A servo in a robot's forearm bends the wrist through a toothed belt. Design the pulley on the servo. Zero is the face of the servo's collar, positive outward.

- Servo: 25-tooth spline, 8 mm over the tips and 7.3 at the roots, from 0 to 4. Its end is tapped M3. It gives 1.6 N m rated, 4.5 stalled.
- Bearing: 12 × 21 × 7, double row, from 0 to 7, in a carrier that slides with the servo to tension the belt. It must take the belt's pull off the servo.
- Belt: HTD 5M, 9 mm wide, 160 long, running from 7.75 to 16.75.
- Wrist pulley: 21 teeth, 35.8 mm away, with a flange on the belt's inner side only. The wrist is to be rated at 2.2 N m.
- A cover's inner face lies at 19.5.

The joint reverses often and is exposed to some dust. One per robot, 100 a year.

The wrist's rating is 2.2 / 1.6 = 1.4 times the servo's. Fourteen teeth against 21 give 1.5, and suit the 160 mm belt at this distance. Rated belt pull is 1.6 / 0.0111 = 144 N, with about six teeth in mesh.

From the servo outward, the pulley starts as a 12 mm journal through the bearing, with the spline broached inside it. A step 0.5 mm high, 14.5 across, bears on the inner ring. The teeth follow from 7.5 to 17, half a millimetre longer than the belt is wide.

The wrist pulley guides the belt's inner edge, so this one has a flange only outside, 2 mm thick. It ends 0.5 mm inside the cover.

An M3 screw lies sunk in a 6.5 mm well and clamps a 2.5 mm web to the servo.

Aluminium 6061 is turned from bar. The belt grooves are milled with 0.5 mm round tips, to spare the belt's roots.

CAD program (FreeCAD, mm):

```python
"""Servo pulley. z points outward from the middle of the forearm; the face of the servo's collar, the brief's zero, is at z = 18.5."""

import math
import FreeCAD as App
import Part
from FreeCAD import Vector


def polar(radius, angle, z=0):
    return Vector(radius * math.cos(math.radians(angle)), radius * math.sin(math.radians(angle)), z)


COLLAR_FACE = 18.5
BELT_FACE = 26
PULLEY_END = 35.5
HUB_SCREW_Z = 26
SPLINE = (25, 8, 7.3)
SPLINE_DEPTH = 4.2
SPLINE_PILOT = 7.2
PILOT_DEPTH = 5
SPLINE_OUTLINE = [polar(SPLINE[1 + k % 2] / 2, 180 * k / SPLINE[0], COLLAR_FACE) for k in range(2 * SPLINE[0])]
WRIST_PULLEYS = (14, 21)
BELT_GROOVE_D, BELT_GROOVE_SINK, PULLEY_TIP_R = 3.3, 0.5, 0.5  # the tips are round, as ISO 13050 has them, to clear the roots of the belt's teeth


def pulley_radius(teeth, pitch):
    return teeth * pitch / (2 * math.pi) - {2: 0.25, 5: 0.57}[pitch]


SERVO_COLLAR = [(0, COLLAR_FACE), (5.7, COLLAR_FACE), (6, 18.8), (6, 25.5), (7.25, 25.5), (7.25, BELT_FACE), (0, BELT_FACE)]


def turned(profile):
    points = [Vector(x, 0, z) for x, z in profile]
    face = Part.Face(Part.makePolygon(points + points[:1]))
    return face.revolve(Vector(0, 0, 0), Vector(0, 0, 1), 360)


def spline_socket(body, mouth_z):
    body = body.cut(Part.makeCylinder(SPLINE_PILOT / 2, PILOT_DEPTH, Vector(0, 0, mouth_z)))
    outline = Part.Face(Part.makePolygon(SPLINE_OUTLINE + SPLINE_OUTLINE[:1]))
    return body.cut(outline.extrude(Vector(0, 0, SPLINE_DEPTH)))


def belt_rim(teeth):
    """HTD 5M grooves."""
    radius = pulley_radius(teeth, 5)
    groove_r = BELT_GROOVE_D / 2
    groove_at, tip_at = radius - BELT_GROOVE_SINK, radius - PULLEY_TIP_R
    # angle from the middle of a groove to the centre of the round tip beside it
    reach = groove_r + PULLEY_TIP_R
    lean = math.degrees(math.acos((groove_at**2 + tip_at**2 - reach**2) / (2 * groove_at * tip_at)))
    step = 360 / teeth

    edges = []
    for k in range(teeth):
        angle = k * step
        groove = polar(groove_at, angle, BELT_FACE)
        tips = []
        for side in (angle - lean, angle + lean):
            centre = polar(tip_at, side, BELT_FACE)
            outer = polar(radius, side, BELT_FACE)
            inner = groove + (centre - groove) * (groove_r / reach)
            middle = centre + ((outer - centre) + (inner - centre)).normalize() * PULLEY_TIP_R
            tips.append((outer, middle, inner))
        (start, start_mid, groove_start), (end, end_mid, groove_end) = tips
        edges += [
            Part.Arc(start, start_mid, groove_start).toShape(),
            Part.Arc(groove_start, polar(groove_at - groove_r, angle, BELT_FACE), groove_end).toShape(),
            Part.Arc(groove_end, end_mid, end).toShape(),
            Part.Arc(end, polar(radius, angle + step / 2, BELT_FACE), polar(radius, angle + step - lean, BELT_FACE)).toShape(),
        ]
    return Part.Face(Part.Wire(edges)).extrude(Vector(0, 0, PULLEY_END - BELT_FACE))


collar = turned(SERVO_COLLAR)
rim = belt_rim(WRIST_PULLEYS[0])
flange = Part.makeCylinder(12.3, 2, Vector(0, 0, PULLEY_END))
part = collar.multiFuse([rim, flange]).removeSplitter()

# hub screw: head from the outer end, shank right through
part = part.cut(Part.makeCylinder(3.25, PULLEY_END + 2 - HUB_SCREW_Z, Vector(0, 0, HUB_SCREW_Z)))
part = part.cut(Part.makeCylinder(1.7, PULLEY_END + 2 - COLLAR_FACE, Vector(0, 0, COLLAR_FACE)))
part = spline_socket(part, COLLAR_FACE)

result = part.removeSplitter()
Part.show(result)
```
